Each of the drone's six motor pods is open underneath and needs a cover; 240 a year. The datum is the pod's axis.

The cover lies in a recess 167.6 across and 1.2 deep, on a ledge bored to 161.4, and should end flush. Four M4 screws on a radius of 77, at 45° to the axes, pass up through 6 mm spacer tubes.

Inside hangs a speed controller. Its cooling fins fill x ±30, y 58 to 74, and end 2.8 mm above the cover; their air must get out here. Rain that enters the pod must drain.

One pod in six also carries a 35 g rangefinder on the cover. It looks down at x 0, y −60 through a 14 mm opening, and has M3 threads at x ±16. The cover also holds the pod's shell, about 0.2 kg: the screws draw its rim up against the ledge, and so the shell against the motor plate. The spacers are 0.1 mm short, so that the rim bears first. There is no other load.

With only the light shell and a rangefinder to hold, this is a flat disc. I laser-cut it from 5052 sheet, 1.2 mm thick to fill the recess. At 167 mm across it drops in with 0.3 mm all round and rests on nearly 3 mm of ledge.

Five slots, each 9 × 18 mm and 12 mm apart, lie right under the fins. They cover the fins' whole depth, so the air leaves straight down, and the 3 mm bars between them keep the sheet in one piece.

A 26 mm hole in the middle drains the pod, and eight 6 mm holes on a radius of 45 let out water and air further out. The four screw holes are 4.5 mm, small enough for the 6 mm spacers to bear on their rims. As the screws are tightened, the cover's edge first presses the shell home; then the sheet gives 0.1 mm at each screw, and the spacers take the rest.

Every cap gets the rangefinder's window and its two 3.4 mm holes. One drawing then serves all six pods, and the unused holes merely add drainage.

CAD program (OpenSCAD, mm):

```openscad
// Pod cap. Closes the pod. The air that passes the speed controller's fins leaves by its slots.

$fn = 96;

CLEAR_3 = 3.4;
CLEAR_4 = 4.5;
POD_CAP_D = 167;
POD_CAP_T = 1.2;
POD_SCREW_R = 77;
POD_DRAIN = 26;
POD_VENTS = [6, 45, 8];  // vents: diameter, radius and count
ESC_SIZE = [60, 15, 66];
ESC_Y = 50.5;
ESC_FINS = [12, 1.5, 16];
RANGE_Y = -60;
RANGE_HOLES = [[16, 0], [-16, 0]];
RANGE_WINDOW = 14;

SLOT_W = 9;
SLOT_PITCH = 12;
SLOT_COUNT = 5;

function ring(radius, count, start = 0) =
    [for (k = [0 : count - 1]) radius * [cos(start + 360 * k / count), sin(start + 360 * k / count)]];

// Holes through the plate, one at each place.
module drill(d, places) {
    for (p = places) translate(p) circle(d = d);
}

// A slot along y, with round ends.
module slot(length, width) {
    hull()
        for (y = [-1, 1])
            translate([0, y * (length - width) / 2]) circle(d = width);
}

fins = ESC_Y + ESC_SIZE[1] / 2 + ESC_FINS[2] / 2;

linear_extrude(POD_CAP_T)
    difference() {
        circle(d = POD_CAP_D, $fn = 360);
        for (i = [0 : SLOT_COUNT - 1])
            translate([(i - (SLOT_COUNT - 1) / 2) * SLOT_PITCH, fins])
                slot(ESC_FINS[2] + 2, SLOT_W);
        drill(POD_DRAIN, [[0, 0]]);
        drill(POD_VENTS[0], ring(POD_VENTS[1], POD_VENTS[2], 180 / POD_VENTS[2]));
        drill(CLEAR_4, ring(POD_SCREW_R, 4, 45));
        drill(RANGE_WINDOW, [[0, RANGE_Y]]);  // one pod carries the rangefinder
        drill(CLEAR_3, [for (p = RANGE_HOLES) p + [0, RANGE_Y]]);
    }
```
